A ball bearing, 60 × 78 × 10 mm, locates a hollow shaft in an aluminium bulkhead. Its outer ring rests against a shoulder on one side; design what holds it on the other. The ring's face is level with the bottom of a round recess 106 mm across. The shaft is already in place and carries a pulley whose rim is 76 mm across. Between bearing and pulley there is only a neck, 65 mm across and 14 mm long. The shaft turns at up to 5,500 rpm and pushes along its axis with about 150 N when its far end slides. The bearing must come out for service without pulling the pulley off. One per robot, 60 a year.

A closed ring could not pass the pulley's 76 mm rim, so the keeper is a horseshoe. Its mouth is 68 mm wide and slides sideways over the 65 mm neck.

It is laser cut from 3 mm S355 and blackened, 104 mm across with a 72 mm bore. The bore covers the outer 3 mm of the bearing's ring and stays 3.5 mm clear of the neck all round. In spite of the mouth it holds the ring over about 230 degrees, ample for 150 N.

Four M5 screws sit on a 92 mm circle. Their heads stay outside the pulley's rim, so a straight key reaches them. Two are close to the mouth, where the open ends would otherwise lift.

The plate and screw heads take 8 mm of the 14 mm neck. The mouth's corners are rounded to 3 mm.

CAD program (build123d, mm):

```python
"""Bearing keeper."""

import math
from collections import namedtuple
from build123d import *

PITCH = {3: 0.5, 4: 0.7, 5: 0.8, 6: 1, 8: 1.25, 10: 1.5, 12: 1.75, 14: 2, 16: 2, 20: 2.5, 24: 3}
CLEAR = {3: 3.4, 4: 4.5, 5: 5.5, 6: 6.6, 8: 9, 10: 11, 12: 13.5, 14: 15.5, 16: 17.5, 20: 22, 24: 26}
SPOT = {4: 8, 5: 10, 6: 11, 8: 15, 10: 18, 12: 20, 14: 24, 16: 26, 20: 33}
POINT = 0.6  # the slope of a twist drill's point, 118 degrees
LOW = (Align.CENTER, Align.CENTER, Align.MIN)
X, Y, Z = Vector(1, 0, 0), Vector(0, 1, 0), Vector(0, 0, 1)
Holes = namedtuple("Holes", "face points d depth kind spot", defaults=("plain", None))


def face(origin, normal):
    return Plane(origin, x_dir=Y if abs(Vector(normal).X) > 0.9 else X, z_dir=normal)


def level(z, normal=Z):
    return face((0, 0, z), normal)


def circle(across, angles):
    angles = [360 * (k + 0.5) / angles for k in range(angles)] if isinstance(angles, int) else angles
    return [(across / 2 * math.cos(math.radians(a)), across / 2 * math.sin(math.radians(a))) for a in angles]


def span(size):
    return -size / 2, size / 2


def bolted(plane, points, size, depth, sunk=0):
    return Holes(plane, points, CLEAR[size], depth, spot=(SPOT[size], sunk) if sunk else None)


KEEPER_D = 104
KEEPER_BORE = 72
KEEPER_MOUTH = 68
KEEPER_T = 3
KEEPER_HOLES = bolted(level(KEEPER_T), circle(92, (-22, 55, 125, 202)), 5, KEEPER_T)


def drill(*patterns):
    """Holes, in the part that is being built; a blind thread has its core hole three pitches deeper."""
    cutters = []
    for h in patterns:
        r, over = h.d / 2, h.spot[0] / 2 if h.spot else 0
        foot = [(core_size(h.d) / 2, z) for z in (-h.depth - 3 * PITCH[h.d], -h.depth)] if h.kind == "tap" else [(0.1, -h.depth - POINT * (r - 0.1))] if h.kind == "point" else []
        head = [(r, r - over), (over, 0)] if h.kind == "cone" else [(r, 0), (over, 0), (over, h.spot[1])] if h.spot else [(r, 0)]
        cutter = revolved(closed([*foot, (r, -h.depth), *head]))
        cutters += [place * cutter for place in places(h)]
    if cutters:
        add(cutters, mode=Mode.SUBTRACT)


def core_size(size):
    return round(size - PITCH[size] - 0.01, 1)


def places(holes, frame=Location()):
    return [frame * holes.face.location * Pos(x, y) for x, y in holes.points]


def rod(d, z0, z1, mode=Mode.ADD, on=Plane.XY):
    with Locations(on.offset(z0)):
        Cylinder(d / 2, z1 - z0, align=LOW, mode=mode)


def bore(d, z0, z1, on=Plane.XY):
    rod(d, z0, z1, Mode.SUBTRACT, on)


def block(xs, ys, zs, mode=Mode.ADD):
    with Locations((min(xs), min(ys), min(zs))):
        Box(abs(xs[1] - xs[0]), abs(ys[1] - ys[0]), abs(zs[1] - zs[0]), align=Align.MIN, mode=mode)


def revolved(points, on=Plane.XY, angle=360):
    """The outline (radius, height) turned about the plane's normal."""
    with BuildPart() as body:
        with BuildSketch(Plane(on.origin, x_dir=on.x_dir, z_dir=-on.y_dir)):
            Polygon(*points, align=None)
        revolve(axis=Axis(on.origin, on.z_dir), revolution_arc=angle)
    return body.part


def closed(points):
    return [(0, points[0][1]), *points, (0, points[-1][1])]


with BuildPart() as keeper:
    rod(KEEPER_D, 0, KEEPER_T)
    bore(KEEPER_BORE, 0, KEEPER_T)
    block(span(KEEPER_MOUTH), (-KEEPER_D, 0), (0, KEEPER_T), Mode.SUBTRACT)
    fillet([e for e in keeper.edges().filter_by(Axis.Z) if e.center().Y < -KEEPER_MOUTH / 2], 3)
    drill(KEEPER_HOLES)

result = keeper.part
```
